A small stepper motor has to hang shaft-down over a base plate and drive a lift screw by toothed belt. Datum: the base's top face and the motor's axis.

The motor is a NEMA 17: 42 mm square, M3 threads on a 31 mm square, pilot 22 mm across and 2 mm high. Its face must be 21 mm above the base. The pulley, 16 mm across, fills the space from 0.3 to 14.3 mm. The belt leaves level toward the screw, 70 mm away, and pulls with up to 55 N. It is endless, so it needs tensioning. The base offers two M4 threads, 36 mm to either side of the axis, on a line square to the belt. The housing's walls are 43.5 mm from the axis. Dry indoor air; 60 a year.

The pulley must run under the motor with the belt leaving freely, so the support is a bridge, open at both ends. One strip of 2 mm DC01 steel, laser-cut, folded four times and zinc plated, does it.

The top face is 21 mm above the base. Its underside, at 19 mm, clears the pulley by 4.7 mm, and the legs stand 48 mm apart inside. The feet reach 42 mm from the axis, 1.5 mm short of the walls.

The saddle is 44 mm long in the belt's direction, so the legs stand edge-on to the 55 N pull and hardly bend. Each foot has a slot 9 x 4.5 mm along the belt, which lets the whole motor slide about 2.5 mm either way for tension. A 22.5 mm hole takes the pilot.

CAD program (FreeCAD, mm):

```python
"""Motor saddle. The origin is on the motor's axis, 12 below the base's top face."""

import FreeCAD as App
import Part
from FreeCAD import Vector

CLEAR = {2: 2.4, 2.5: 2.9, 3: 3.4, 4: 4.5, 5: 5.5, 6: 6.6}
NEMA17, NEMA17_HOLES, NEMA17_PILOT = 42, 31, 22


def grid(dx, dy, x=0, y=0):
    """The corners of a dx by dy pattern about (x, y); two points if either is 0."""
    return [(x + i, y + j) for i in sorted({-dx / 2, dx / 2}) for j in sorted({-dy / 2, dy / 2})]


def level(points, z):
    """Plan points (x, y) at the height z."""
    return [Vector(x, y, z) for x, y in points]


SHEET = 2
STATION_W = 90
PLATE_T = 8
STATION_FOOT = 4
FLOOR_Z = STATION_FOOT + PLATE_T
LIFT_MOTOR_Z = 33
SADDLE_FEET = grid(72, 0)


def drill(d, depth, points):
    return [Part.makeCylinder(d / 2, depth, point) for point in points]


def outline(corners, y):
    """The face at y with the square corners (x, z, radius)."""
    points = [Vector(x, y, z) for x, z, r in corners]
    bends = []
    for i, q in enumerate(points):
        r = corners[i][2]
        u = (points[i - 1] - q).normalize()
        v = (points[(i + 1) % len(points)] - q).normalize()
        middle = q + (u + v) * r - (u + v).normalize() * r
        bends.append((q + u * r, middle, q + v * r))
    edges = []
    for i, (start, middle, end) in enumerate(bends):
        if corners[i][2]:
            edges.append(Part.Arc(start, middle, end).toShape())
        edges.append(Part.LineSegment(end, bends[(i + 1) % len(bends)][0]).toShape())
    return Part.Face(Part.Wire(edges))


def slot(length, width, depth, point):
    """A slot along Y, length overall, that rises from its centre point."""
    r, h = width / 2, (length - width) / 2
    a, b = point + Vector(r, -h, 0), point + Vector(r, h, 0)
    c, d = point + Vector(-r, h, 0), point + Vector(-r, -h, 0)
    wire = Part.Wire([
        Part.LineSegment(a, b).toShape(),
        Part.Arc(b, point + Vector(0, h + r, 0), c).toShape(),
        Part.LineSegment(c, d).toShape(),
        Part.Arc(d, point + Vector(0, -h - r, 0), a).toShape(),
    ])
    return Part.Face(wire).extrude(Vector(0, 0, depth))


leg, tip, top = 26, STATION_W / 2 - 3, LIFT_MOTOR_Z - SHEET
section = [
    (-tip, FLOOR_Z, 0),
    (2 - leg, FLOOR_Z, 2 * SHEET),
    (2 - leg, top, SHEET),
    (leg - 2, top, SHEET),
    (leg - 2, FLOOR_Z, 2 * SHEET),
    (tip, FLOOR_Z, 0),
    (tip, FLOOR_Z + SHEET, 0),
    (leg, FLOOR_Z + SHEET, SHEET),
    (leg, LIFT_MOTOR_Z, 2 * SHEET),
    (-leg, LIFT_MOTOR_Z, 2 * SHEET),
    (-leg, FLOOR_Z + SHEET, SHEET),
    (-tip, FLOOR_Z + SHEET, 0),
]
saddle = outline(section, -(NEMA17 / 2 + 1)).extrude(Vector(0, NEMA17 + 2, 0))

holes = drill(NEMA17_PILOT + 0.5, SHEET, [Vector(0, 0, top)])
holes += drill(CLEAR[3], SHEET, level(grid(NEMA17_HOLES, NEMA17_HOLES), top))
# slots to tension the belt
holes += [slot(9, CLEAR[4], SHEET, point) for point in level(SADDLE_FEET, FLOOR_Z)]

result = saddle.cut(holes)
Part.show(result)
```
